The lower bracing of a welding table is made of 50 mm square steel tubes that buyers bolt together. This part is welded onto a tube's end and bolts flat against the side of the next tube, which is also 50 mm wide. Six go into each table, so 1800 a year.

From the tube's axis, the M8 threads in the other tube lie 37.5 mm to each side, on one line. They are 14 mm deep from its surface. The screws are M8 x 25 with washers 16 mm across and 1.6 mm thick. The worst joint is pulled apart with an estimated 1.3 kN. The tube gets closed at both ends by welding, so trapped air needs a way out. Nothing may rust.

Six millimetres of S355 is enough: half the pull, 650 N, acts 12.5 mm outside the tube's face and bends the 50 mm wide plate to about 27 N/mm². With that thickness and the washer, the screw still reaches 17.4 mm in, so it fills the 14 mm thread.

The plate is 100 x 50 mm. Its short side matches the tubes, so it stands out from them only where the screws need it. Between washer and tube there are 4.5 mm for the weld bead. The screw holes are 9 mm, and their extra millimetre takes up the scatter that welding leaves in the plate's position.

A 6 mm hole in the middle vents the tube. Everything is cut in one laser pass, nested on a sheet, and at this number that needs no stamping tool. The corners have a 5 mm radius, and tumbling dulls the edges, so that the powder coat against rust holds there.

The model, in OpenSCAD:

```openscad
// End plate.

$fn = 96;

VENT = 6;  // lets the air out of a tube as it is welded shut
TUBE = 50;
PLATE_T = 6;
PLATE_R = 5;
END_PLATE = 100;
END_PITCH = 75;
M8_CLEAR = 9;

// Evenly spaced places about zero.
function row(count, pitch) =
    [for (k = [0 : count - 1]) (k - (count - 1) / 2) * pitch];

END_HOLES = row(2, END_PITCH);
length = END_PLATE;
width = TUBE;
thickness = PLATE_T;

linear_extrude(thickness)
    difference() {
        offset(r = PLATE_R)
            square([length - 2 * PLATE_R, width - 2 * PLATE_R], center = true);
        for (x = END_HOLES)
            translate([x, 0])
                circle(d = M8_CLEAR);
        circle(d = VENT);
    }
```
